Please design the middle contact of a push switch, with its lead to the circuit board. Heights count from the board's top, x and y from the switch's centre.

A snap dome stands on a second terminal, its feet at 2.45. When pressed, its middle must pass flat and then touch this part on the axis at 2.38. Both terminals are moulded into one plastic base, whose floor is at 2.25 and whose end is at x -6.3. The second terminal lies at the same level. It fills a C between 2.0 and 3.9 mm from the centre, open towards -x, and its lead runs out along y -2.5, 0.8 mm wide. Keep 0.8 mm away from it.

The lead goes through a 1.0 mm hole at (-7.0, 2.5) in a 1.6 mm board. Current is 0.5 mA at 5 V, for 20,000 presses, with 50 N at worst. 1,000,000 a year.

At 0.5 mA there is no arc to clean the contact, so the surface matters more than the section. I use brass strip, 0.15 mm, silver plated.

The only way in is through the open side of the C. A tongue 1.9 mm wide runs from x -5.7 to 0.95, flush with the base's floor. A short cross piece takes it over to y 2.5, and from there a 0.8 mm strip leaves the base. The nearest gap to the other terminal is 1.0 mm.

The contact is embossed on the axis, 0.8 mm across its top and 0.13 mm high. That brings it to 2.38, 0.07 mm below the dome's feet. Its hollow back fills with plastic, which carries the 50 N.

Outside the base the strip bends down at x -7.0 with a 0.3 mm inside radius, twice its thickness. The leg shows 1.9 mm below the board. Both terminals are stamped in one lead frame; a stub of the tie that held this one ends at the base's side.

The part in FreeCAD (millimetres):

```python
"""Centre terminal."""

import math

import FreeCAD as App
import Part
from FreeCAD import Vector

LEAD_L = 3.5
LEAD_PITCH = 2.5
SWITCH_ROW = -7.0
FIT = 0.1
FOOT_Y = 4.15
POST_W = 1.6
STRIP_T = 0.15
STRIP_R = 0.3
LEG_W = 0.8
PAD_Z, PAD_W, TIE_X, TIE_W = 2.25, 1.9, -5.7, 0.8  # the pads lie flush in the well's floor
CONTACT_D = 0.8
CENTRE_H = 0.13
CROSS_W = 2 * (FOOT_Y - POST_W / 2 - FIT)

PAD_BOTTOM = PAD_Z - STRIP_T
LEG_OUTER = SWITCH_ROW - STRIP_T / 2
LEG_INNER = SWITCH_ROW + STRIP_T / 2
OUTER_R = STRIP_R + STRIP_T

# bent strip, from the tie to the end of the leg
y = LEAD_PITCH - LEG_W / 2
bend = Vector(LEG_OUTER + OUTER_R, y, PAD_Z - OUTER_R)
diagonal = Vector(-math.sqrt(0.5), 0, math.sqrt(0.5))

top_end = Vector(TIE_X, y, PAD_Z)
outer_top = bend + Vector(0, 0, OUTER_R)
outer_side = bend + Vector(-OUTER_R, 0, 0)
outer_foot = Vector(LEG_OUTER, y, -LEAD_L)
inner_foot = Vector(LEG_INNER, y, -LEAD_L)
inner_side = bend + Vector(-STRIP_R, 0, 0)
inner_top = bend + Vector(0, 0, STRIP_R)
bottom_end = Vector(TIE_X, y, PAD_BOTTOM)

profile = Part.Wire([
    Part.LineSegment(top_end, outer_top).toShape(),
    Part.Arc(outer_top, bend + diagonal * OUTER_R, outer_side).toShape(),
    Part.LineSegment(outer_side, outer_foot).toShape(),
    Part.LineSegment(outer_foot, inner_foot).toShape(),
    Part.LineSegment(inner_foot, inner_side).toShape(),
    Part.Arc(inner_side, bend + diagonal * STRIP_R, inner_top).toShape(),
    Part.LineSegment(inner_top, bottom_end).toShape(),
    Part.LineSegment(bottom_end, top_end).toShape(),
])
strip = Part.Face(profile).extrude(Vector(0, LEG_W, 0))

# crosspiece with the stub of the tie that held it in the mould
tie = Part.makeBox(TIE_W, CROSS_W / 2, STRIP_T, Vector(TIE_X, 0, PAD_BOTTOM))
pad = Part.makeBox(
    PAD_W / 2 - TIE_X, PAD_W, STRIP_T, Vector(TIE_X, -PAD_W / 2, PAD_BOTTOM)
)

# contact, raised above the pad and hollow below
contact = Part.makeCone(CONTACT_D / 2 + CENTRE_H, CONTACT_D / 2, CENTRE_H)

result = (
    strip.multiFuse([tie, pad, contact.translated(Vector(0, 0, PAD_Z))])
    .cut(contact.translated(Vector(0, 0, PAD_BOTTOM)))
    .removeSplitter()
)
Part.show(result)
```
